The rod joins a cylinder's piston to the steel plate that carries the tool. Datum: its end at the plate.

At the plate, the end stands in a 6.5 mm recess 1.5 mm deep. An M4 screw comes through a 4.3 mm hole, enters by 5.9 mm and clamps with 2,500 N. At the far end, 32.8 mm away, the piston has a 6 mm pilot 4 mm deep, and an M3 screw enters by 6 mm. Between them the rod slides in a 6.00 mm sleeve and a rubber seal with a wiper. The wiper comes no nearer the datum than 6.5 mm. Seal and sleeve go on from the piston end.

Thrust is 113 N and end impacts reach about 530 N. A magnet sits in the piston, and switches must read its field. The rod must be held from turning while the screws are tightened. We build 4,000 cylinders a year.

Cold-drawn 303 stainless suits this rod: it resists corrosion, machines well and hardly disturbs the magnet's field. It is turned, tapped at both ends and ground to 5.97 mm, for 0.03 mm of play in the sleeve.

The clamped end is the hardest-worked spot. Inside its chamfer the face is 5.57 mm across, around a 4.3 mm hole, which leaves 9.8 mm². The screw's 2,500 N puts 255 MPa on it, against a yield of about 400 MPa for the drawn bar. That limits how hard the M4 screw may be tightened.

Flats 5.5 mm apart take a spanner. They run from 1.5 to 5.5 mm, so they start where the plate's recess ends and stop 1 mm short of the wiper. The wall between flat and M4 thread is 0.75 mm.

Both ends have a 30° ramp, 0.2 mm deep, so the seal slides on over the piston end without being cut.

The part in CadQuery (millimetres):

```python
"""Piston rod. The yoke end is at z = 0; the seals go on over the ramp at the other end."""

import math
import cadquery as cq

STROKE = 10
PITCH = {3: 0.5, 4: 0.7, 5: 0.8}
TAP_DRILL = {3: 2.5, 4: 3.3, 5: 4.2}
RUN_OUT = 1.6  # pitches of plain hole under a blind thread
DRILL_POINT = 140
EDGE = 0.2
SEAL_RAMP = 30  # degrees from the axis, where a moving seal goes in
RUNNING_PLAY = 0.03
FRONT_STOP_Y = 14.3  # from the cylinder's front face to where the piston meets its rubber cushion
YOKE_GAP = 3
ROD_SEAT_L = 1.5
SCREW_D = 4
ROD_D = 6
ROD_THREAD_L = 7.5
ROD_IN_PISTON = 4
ROD_L = ROD_SEAT_L + YOKE_GAP + FRONT_STOP_Y + STROKE + ROD_IN_PISTON
ROD_FLATS = 5.5
ROD_FLATS_L = 4
PISTON_SCREW_D = 3  # ISO 4762 M3 x 12, stainless so that it takes none of the magnet's field
SIDES = (-1, 1)


def point_length(d):
    return d / 2 / math.tan(math.radians(DRILL_POINT / 2))


def ramp_length(width, angle=SEAL_RAMP):
    return width / math.tan(math.radians(angle))


def core_depth(size, depth):
    return round(depth + RUN_OUT * PITCH[size], 1)


def tapped_hole(size, depth):
    """The cutter for a blind tapped hole, down from the origin."""
    drill = TAP_DRILL[size]
    core = core_depth(size, depth)
    return (
        cq.Workplane("XZ")
        .polyline([
            (0, 0),
            (size / 2, 0),
            (size / 2, -depth),
            (drill / 2, -depth),
            (drill / 2, -core),
            (0, -core - point_length(drill)),
        ])
        .close()
        .revolve(360, (0, 0), (0, 1))
    )


def spanner_flats(across, start, length):
    """The cutter for a pair of flats."""
    return (
        cq.Workplane("XY", origin=(0, 0, start))
        .pushPoints([(s * across, 0) for s in SIDES])
        .rect(across, across)
        .extrude(length)
    )


rod_r = (ROD_D - RUNNING_PLAY) / 2
ramp = ramp_length(EDGE)

rod = (
    cq.Workplane("XZ")
    .polyline([
        (0, 0),
        (rod_r - EDGE, 0),
        (rod_r, ramp),
        (rod_r, ROD_L - ramp),
        (rod_r - EDGE, ROD_L),
        (0, ROD_L),
    ])
    .close()
    .revolve(360, (0, 0), (0, 1))
    .cut(tapped_hole(SCREW_D, ROD_THREAD_L).rotate((0, 0, 0), (1, 0, 0), 180))
    .cut(tapped_hole(PISTON_SCREW_D, ROD_THREAD_L).translate((0, 0, ROD_L)))
    .cut(spanner_flats(ROD_FLATS, ROD_SEAT_L, ROD_FLATS_L))
)

result = rod
```
